- Job: carry two sensors under the leading end of a cart that rides on pipe rails.
- Datum: underside of the 5 mm deck, at the middle of its leading edge; distances go back and down.
- Deck holes: two of 5.5 mm, 46 mm back, ±30 mm across.
- Range sensor: M18 × 1 barrel behind a head 24 mm in diameter and 12 mm long, with a thin nut 24 mm across flats, looking forward, axis 80 mm down, in the middle.
- Tape sensor: 160 wide, 24 high, 25 deep, 0.16 kg. Its back face is 20 mm back and its centre 177 mm down, with two M4 threads 70 mm apart.
- The pipes' tops are 194.5 mm down; nothing may touch them.
- A boot may knock the lower end with 50 N.
- Wet floor below, humid air. Ten a year.

Both sensors mount on one vertical plane, so a single bent angle carries them and sets their heights by its holes. It is laser-cut from 4 mm 5052 aluminium, bent, tumbled and anodised.

The upright is 186 mm long. That leaves 9 mm below the tape sensor's screws and keeps the end 8.5 mm above the pipes. The sensor itself clears them by 5.5 mm.

The foot points back under the deck. The range sensor's barrel passes an 18.4 mm hole and is clamped by its nut.

The knock sets the thickness: 50 N × 186 mm over a 120 × 4 mm section is 29 MPa, and the upright alone gives about 2.4 mm at its end. A thinner sheet would survive, but it would let the tape sensor wander more.

The part in CadQuery (millimetres):

```python
"""Guide hanger. Hangs under the leading edge, with the range sensor and the tape sensor.

x runs back and z down, from the deck's underside 20 mm behind its leading edge.
"""

import cadquery as cq

TYRE_D = 225
ROLLER_D = 120
AXLE_Z = TYRE_D / 2
PIPE_TOP = AXLE_Z - ROLLER_D / 2
LEG_H = 124.5
TOP_PLATE_T = 10
LOWER_Z = AXLE_Z + LEG_H + TOP_PLATE_T
THICK = (4, 5)
SHEET_CORNER = 3
STAND_FOOT = 40
STAND_HOLES = (26, 60)
HANGER_W = 120
RANGE_DROP = 80
RANGE_HOLE = 18.4
GUIDE_SENSOR, GUIDE_HOLES, GUIDE_CLEAR = (25, 160, 24), 70, 5.5  # it passes over a bend or tie that is level with the pipes
GUIDE_DROP = LOWER_Z - PIPE_TOP - GUIDE_CLEAR - GUIDE_SENSOR[2] / 2
HANGER_L = GUIDE_DROP + 9
CLEAR = {3: 3.4, 4: 4.5, 5: 5.5, 6: 6.6, 8: 9}


def angle(foot, rise, width, sheet):
    """A bent angle with rounded ends."""
    t, r = sheet
    bend = r + t
    return (
        cq.Workplane("XZ")
        .moveTo(0, rise)
        .lineTo(0, bend)
        .tangentArcPoint((bend, 0), relative=False)
        .lineTo(foot, 0)
        .lineTo(foot, t)
        .lineTo(bend, t)
        .tangentArcPoint((t, bend), relative=False)
        .lineTo(t, rise)
        .close()
        .extrude(width / 2, both=True)
        .edges("(|Z and >X) or (|X and >Z)")
        .fillet(SHEET_CORNER)
    )


def pair(first, pitch):
    return [(first, s * pitch / 2) for s in (-1, 1)]


hanger = (
    angle(STAND_FOOT, HANGER_L, HANGER_W, THICK)
    .copyWorkplane(cq.Workplane("XY"))
    .pushPoints(pair(*STAND_HOLES))
    .circle(CLEAR[5] / 2)
    .cutBlind(THICK[0])
    .copyWorkplane(cq.Workplane("YZ"))
    .pushPoints([(0, RANGE_DROP)])
    .circle(RANGE_HOLE / 2)
    .cutBlind(THICK[0])
    .copyWorkplane(cq.Workplane("YZ"))
    .pushPoints([(y, z) for z, y in pair(GUIDE_DROP, GUIDE_HOLES)])
    .circle(CLEAR[4] / 2)
    .cutBlind(THICK[0])
)

result = hanger
```
